- Two of these close round two copper blades to make the insulating rotor of a 240 V switch.
- Datum: rotor axis, midway between the blades; x toward the drive.
- Blades: at x ±20, 2 mm thick, crossing the axis. Their necks are 8 mm wide and 14.5 mm long, with 11 mm wide blade on both sides.
- Bearings: 16.8 mm bores in walls from x 29.9 to 32.2 on both sides. Only these walls can locate the rotor endways.
- A flat leaf spring, 8 mm wide at x 39, must find flats to rest on.
- Drive ring: at x 61 to 64, with a 14.2 mm hexagonal hole, pushed on from the end. A fixed plate follows at x 65.2.
- A 6 mm shaft tip enters to x 60; its 11 mm clip sits at x 64.3 to 65.
- Torque: 4.9 Nm at the ring if contacts weld; parts run warm.
- 200,000 halves a year.

The blades are wider than their necks, so they cannot be threaded through a one-piece rotor. It is split along its axis into two identical halves from one mould. Each has slots 4.1 mm deep for half a neck; closed, they trap the blade.

A tongue on one side enters a groove on the other. The tongue is 0.2 mm too wide, and that excess melts in ultrasonic welding.

The body is 16.4 mm round in its bearings, with collars of 20.4 mm just inside the walls. Beyond them it becomes a hexagon, 14 mm across flats, which serves both leaf spring and drive ring. A third collar stops the ring. The end is bored for the shaft tip and recessed for its clip.

PBT-GF30 V0 insulates, resists flame and stays stiff when warm. Hollows keep the walls moderate. Taken as one 14/9.6 mm tube, the hexagon sees about 12 MPa of shear at 4.9 Nm.

CAD program (FreeCAD, mm):

```python
"""Rotor half."""

import FreeCAD as App
import Part
from FreeCAD import Vector
from math import radians, sqrt, tan

T = 1.2
AXIS_X = 46
STEM = 6
CLIP_D = 11
CLIP_T = 0.7
COLLAR_L = 3
ARM_T = 3
PLATE_T = 2.5
FRAME_T = 2
RUN = 0.2
CHEEK_Y, CHEEK_GAP = 84, 14.8
FRAME_Y = CHEEK_Y - FRAME_T - CHEEK_GAP
ARM_Y = CHEEK_Y - FRAME_T - RUN
OUTER_Y = ARM_Y - ARM_T - RUN
GUIDE_Y = OUTER_Y - PLATE_T - COLLAR_L / 2
INNER_Y = GUIDE_Y - COLLAR_L / 2
CLIPS_Y = (INNER_Y - PLATE_T - RUN, FRAME_Y - FRAME_T - RUN)
RING_Y = CLIPS_Y[1] - CLIP_T - 0.3
ROTOR_END = FRAME_Y - FRAME_T - 0.3  # the hexagon runs on over the E-clip, so the drive ring stays on it even against the frame
WALL = 2.5
DRAFT = 1
POLE = 20
BASE_HALF = 33
DECK = 22
AXIS_H = AXIS_X - T
ROTOR_D, ROTOR_RIM, ROTOR_BORE, HEX_AF = 16.4, 20.4, 9.6, 14
TONGUE_Y, TONGUE, TONGUE_MELT = 6.2, 1, 0.2  # shear joint for the ultrasonic weld
BLADE_T = 2
NECK_W = 8
JAW_T = 0.8
JAW_HALF = 7.1
BACKUP_GAP = 0.8  # JAW_T to BACKUP_T size the contact jaws and their back-up springs, which set the lane between the base's walls round each blade
BACKUP_T = 0.6
SIDES = (-1, 1)


def face(points):
    """Flat face inside a closed outline."""
    return Part.Face(Part.makePolygon(points + points[:1]))


def turned(*corners):
    """Half a turned body above the joint face, from the corners of its profile."""
    profile = face([Vector(x, y, 0) for x, y in corners])
    return profile.revolve(Vector(0, 0, 0), Vector(1, 0, 0), 180)


SLOPE = tan(radians(DRAFT))
POCKET_PLAY = 0.15 + (AXIS_H - DECK) * SLOPE  # round a terminal, at the top of the base
LANE = 2 * (JAW_HALF + JAW_T + BACKUP_GAP + BACKUP_T + POCKET_PLAY)
NECK_WALL = BLADE_T / 2 + WALL
ROTOR_BAYS = [(WALL - BASE_HALF, -POLE - NECK_WALL), (NECK_WALL - POLE, POLE - NECK_WALL), (POLE + NECK_WALL, RING_Y - 2 * WALL)]


def rotor_hollows():
    """Pockets, the weld's grooves, slots for the blades' necks, and room for the shaft's tip and its E-clip, all open to the joint face."""
    r, clip = ROTOR_BORE / 2, CLIP_D / 2 + 2 * RUN
    stem, x0, x1 = STEM / 2 + RUN, RING_Y - 2.5 * WALL, RING_Y + 2.5 * WALL
    shaft = turned((x0, 0), (x1, 0), (x1, stem), (x0, stem))
    hollows = [turned((RING_Y - 0.15, 0), (ROTOR_END + 1, 0), (ROTOR_END + 0.5, clip), (RING_Y, clip))]
    for x0, x1 in ROTOR_BAYS:
        hollows.append(turned((x0, 0), (x1, 0), (x1 - 0.15, r), (x0 + 0.15, r)))
    height = NECK_W / 2 + 0.1
    bottom = (BLADE_T + 0.3) / 2
    top = bottom - height * SLOPE
    for side in SIDES:
        x = side * POLE
        slot = face([
            Vector(x - bottom, -ROTOR_D, 0),
            Vector(x + bottom, -ROTOR_D, 0),
            Vector(x + top, -ROTOR_D, height),
            Vector(x - top, -ROTOR_D, height),
        ]).extrude(Vector(0, 2 * ROTOR_D, 0))
        hollows.append(slot)
    for x0, x1 in ROTOR_BAYS:
        groove = Part.makeBox(x1 - x0, TONGUE, TONGUE + RUN, Vector(x0, -TONGUE_Y - TONGUE / 2, 0))
        hollows.append(groove)
    return shaft.multiFuse(hollows)


r, rim, inside, ring, lean = ROTOR_D / 2, ROTOR_RIM / 2, POLE + LANE / 2 - 2 * RUN, RING_Y - ARM_T - RUN, 0.15

# half a hexagon, its end face drafted from the joint face up
corner = HEX_AF / sqrt(3)
hexagon = face([
    Vector(0, -corner, 0),
    Vector(0, corner, 0),
    Vector(0, corner / 2, HEX_AF / 2),
    Vector(0, -corner / 2, HEX_AF / 2),
]).extrude(Vector(ROTOR_END + 1, 0, 0))
end = face([
    Vector(ROTOR_END + SLOPE, -ROTOR_D, -1),
    Vector(ROTOR_END + 2, -ROTOR_D, -1),
    Vector(ROTOR_END + 2, -ROTOR_D, rim),
    Vector(ROTOR_END - rim * SLOPE, -ROTOR_D, rim),
]).extrude(Vector(0, 2 * ROTOR_D, 0))

half = turned((-BASE_HALF - lean, 0), (BASE_HALF + lean, 0), (BASE_HALF, r), (-BASE_HALF, r))
half = half.fuse(hexagon.cut(end))
for x in (-inside, inside - WALL, ring - WALL):  # collars locate the rotor and the drive ring
    half = half.fuse(turned((x - lean, 0), (x + WALL + lean, 0), (x + WALL, rim), (x, rim)))
half = half.removeSplitter().cut(rotor_hollows())
for x0, x1 in ROTOR_BAYS:
    width = TONGUE + TONGUE_MELT
    tongue = Part.makeBox(x1 - x0 - RUN, width, TONGUE, Vector(x0 + RUN / 2, TONGUE_Y - width / 2, -TONGUE))
    half = half.fuse(tongue)

result = half.removeSplitter()
Part.show(result)
```
